Batteries and electronics in a drone's pod are reached from above, through an opening that this cover closes against rain and airflow. The opening is 372 mm long over a level rim; the pod's outside is 207 mm wide and rises 122 mm above the rim at the rear end, and 190 mm wide and 94 mm at the front, in a smooth arch. At each end a neighbour offers a 16 mm lip, 1.85 mm below the outer surface at the joint, with four M3 inserts 8 mm in from the joint; the rear lip follows the pod, but the front one runs straight back and at its free end lies 3.5 mm below the crown; wiring inside rises to about 90 mm above the rim, and the cover comes off for service.

Nothing rests on this cover, so it is a plain arch that follows the pod. The wall is 1.7 mm, which brings it flush over the rear lip with 0.15 mm to spare. Over the straight front lip the same wall would fit only at the joint: the gap would be 0.5 mm at the low holes and 0.9 mm at the high ones, and the screws would pull the wall in. So the front 16 mm is thickened inward to follow that lip at 0.15 mm, which adds 0.3 mm at the low holes and 0.8 mm at the high ones. The bosses round the high inserts stand up to 0.2 mm proud of the lip, and a shallow pocket 11 mm across clears each. At ten a year I sinter it in PA12: the arch tapers and drops toward the nose, and printing gives that without a forming tool and a trimming jig.

I shorten it by 0.3 mm at each end, so that it drops in without being forced. The long edges sit on the rim. That alone is not enough: the rim is the bare edge of a 1.7 mm wall, and over the 356 mm between the end screws nothing else would keep the cover's edge in line with it or rain out of the seam. So I ask the designer of the pod's wall for a 1.6 mm strip on each side, bonded inside that wall once the pod's inner frame is in, from 18 mm ahead of the rear joint to 30 mm short of the front one. It reaches 7 mm below the rim, and stands 16 mm above it and 0.15 mm inside the cover; it takes two M3 inserts 8 mm above the rim, 119 and 237 mm ahead of the rear screws, each in a boss 10 mm across that thickens the strip inward to 6 mm, as an insert is 4 mm long. The cover has four 3.4 mm holes to match. Eight 3.4 mm holes for M3 button heads hold the ends, four at each. On each side one is low, near the rim, to keep the corner from lifting, and one is high on the arch.

There are no ribs or bosses inside, which leaves the full height for the wiring.

The part in CadQuery (millimetres):

```python
"""Hatch. x points to the nose and z up; the rim lies at z = 330, the rear joint at x = 345 and the front joint at x = 717."""

import math
import cadquery as cq

POD_SKIN = 1.7
CLEAR = {3: 3.4, 4: 4.5, 5: 5.5, 6: 6.6, 8: 9}
LIP = 16
POD_SEAM = 330
POD = [(-725, 59, 322, 385, 440, 0.68), (-620, 76, 280, 360, 451, 0.68), (-480, 92, 244, 336, 458, 0.68), (-400, 98, 230, POD_SEAM, 461, 0.68),
       (-150, 105, 213, POD_SEAM, 465, 0.68), (100, 105, 210, POD_SEAM, 465, 0.68), (400, 103, 209, POD_SEAM, 448, 0.68),
       (600, 99, 208, POD_SEAM, 434, 0.66), (750, 94, 211, POD_SEAM, 420, 0.64), (815, 91, 213, 320, 410, 0.61), (858, 86, 217, 307, 397, 0.57)]
HATCH_FROM = 345
TUB_TO = 717
HATCH_SCREWS = [(x, side, 1, t) for x in (HATCH_FROM + LIP / 2, TUB_TO - LIP / 2) for side in (-1, 1) for t in (0.1, 0.7)]  # x, side, up, way round the quadrant
EDGE_SCREWS = [(x, side, 1, t) for x, t in ((472, 0.0355), (590, 0.0392)) for side in (-1, 1)]  # 8 above the rim, into the strips inside the pod's wall
BOSS_POCKET = (11, 2.75)  # diameter, and depth below the outer surface; clears the bosses round the front lip's high inserts


def rod(diameter, start, end):
    way = cq.Vector(end) - cq.Vector(start)
    return cq.Solid.makeCylinder(diameter / 2, way.Length, cq.Vector(start), way)


def closed(outer, inner):
    """A wire through two runs of edges in turn, with straight lines across the gaps."""
    return cq.Wire.assembleEdges([
        *outer,
        cq.Edge.makeLine(outer[-1].endPoint(), inner[0].startPoint()),
        *inner,
        cq.Edge.makeLine(inner[-1].endPoint(), outer[0].startPoint()),
    ])


def between(rows, x):
    """The row at x, on smooth curves that pass through the given rows and never overshoot them."""
    k = min(max(sum(row[0] <= x for row in rows) - 1, 0), len(rows) - 2)
    rates = [[(v - u) / (b[0] - a[0]) for u, v in zip(a, b)] for a, b in zip(rows, rows[1:])]
    slopes = [rates[0], *([2 * p * q / (p + q) if p * q > 0 else 0 for p, q in zip(a, b)] for a, b in zip(rates, rates[1:])), rates[-1]]
    step = rows[k + 1][0] - rows[k][0]
    t = (x - rows[k][0]) / step
    return [(1 + 2 * t) * (1 - t) ** 2 * a + t * (1 - t) ** 2 * step * p + t * t * (3 - 2 * t) * b + t * t * (t - 1) * step * q
            for a, b, p, q in zip(rows[k], rows[k + 1], slopes[k], slopes[k + 1])]


def bezier(poles, t):
    while len(poles) > 1:
        poles = [a + (b - a) * t for a, b in zip(poles, poles[1:])]
    return poles[0]


def quadrant(rows, x, side, up, inset=0):
    """Poles of a quarter of a body's section, from its widest line (with 2 degrees of draft) to its crown (up = 1) or belly (-1)."""
    row, ahead = between(rows, x), between(rows, x + 0.5)
    half, low, mid, high = (row[i] + way * inset * math.hypot(1, 2 * (ahead[i] - row[i])) for i, way in ((1, -1), (2, 1), (3, 0), (4, -1)))
    rise, full = (high if up > 0 else low) - mid, row[5] + inset * (row[5] - 0.55) / half
    return [cq.Vector(x, side * half, mid), cq.Vector(x, side * (half - 0.035 * abs(rise) * full), mid + rise * full),
            cq.Vector(x, side * half * full, mid + rise), cq.Vector(x, 0, mid + rise)]


def stations(start, end):
    count = min(max(round(abs(end - start) / 14), 2), 24)
    return [start + (end - start) * k / count for k in range(count + 1)]


def arch(rows, x, at, half, depth, way=1):
    """The body's section at one place, drawn at x, from the +y side to the -y side (way = 1) or back (-1)."""
    return [cq.Edge.makeBezier([cq.Vector(x, p.y, p.z) for p in quadrant(rows, at, side, half, depth)[::side * way]]) for side in (way, -way)]


def half_shell(rows, start, end, half, wall):
    """The wall of a body above or below its widest line."""
    return cq.Solid.makeLoft([closed(arch(rows, x, x, half, 0), arch(rows, x, x, half, wall, -1)) for x in stations(start, end)])


def front_end():
    """The wall over the front lip: the lip runs straight back from the joint, and so does the inside of the wall."""
    return cq.Solid.makeLoft([closed(arch(POD, x, x, 1, 0), arch(POD, x, TUB_TO, 1, POD_SKIN, -1)) for x in stations(TUB_TO - LIP, TUB_TO - 0.3)])


def on_hull(rows, x, side, up, t):
    """A place on a body's skin, t of the way round a quadrant, with z pointing out."""
    point = lambda x, t: bezier(quadrant(rows, x, side, up), t)
    along = point(x + 0.5, t) - point(x - 0.5, t)
    out = (point(x, t + 0.001) - point(x, t - 0.001)).cross(along).normalized() * (side * up)
    return cq.Location(cq.Plane(point(x, t), along, out))


def through_hull(rows, spots, diameter, start=-2, end=4):
    """Pins square to a body's skin, from one depth below it to another."""
    return cq.Workplane().newObject([rod(diameter, (0, 0, -start), (0, 0, -end)).moved(on_hull(rows, *spot)) for spot in spots])


result = (
    cq.Workplane(obj=half_shell(POD, HATCH_FROM + 0.3, TUB_TO - LIP, 1, POD_SKIN))
    .union(cq.Workplane(obj=front_end()))
    .cut(through_hull(POD, HATCH_SCREWS + EDGE_SCREWS, CLEAR[3]))
    .cut(through_hull(POD, HATCH_SCREWS[5::2], *BOSS_POCKET, 6))  # the two high ones at the front
)
```
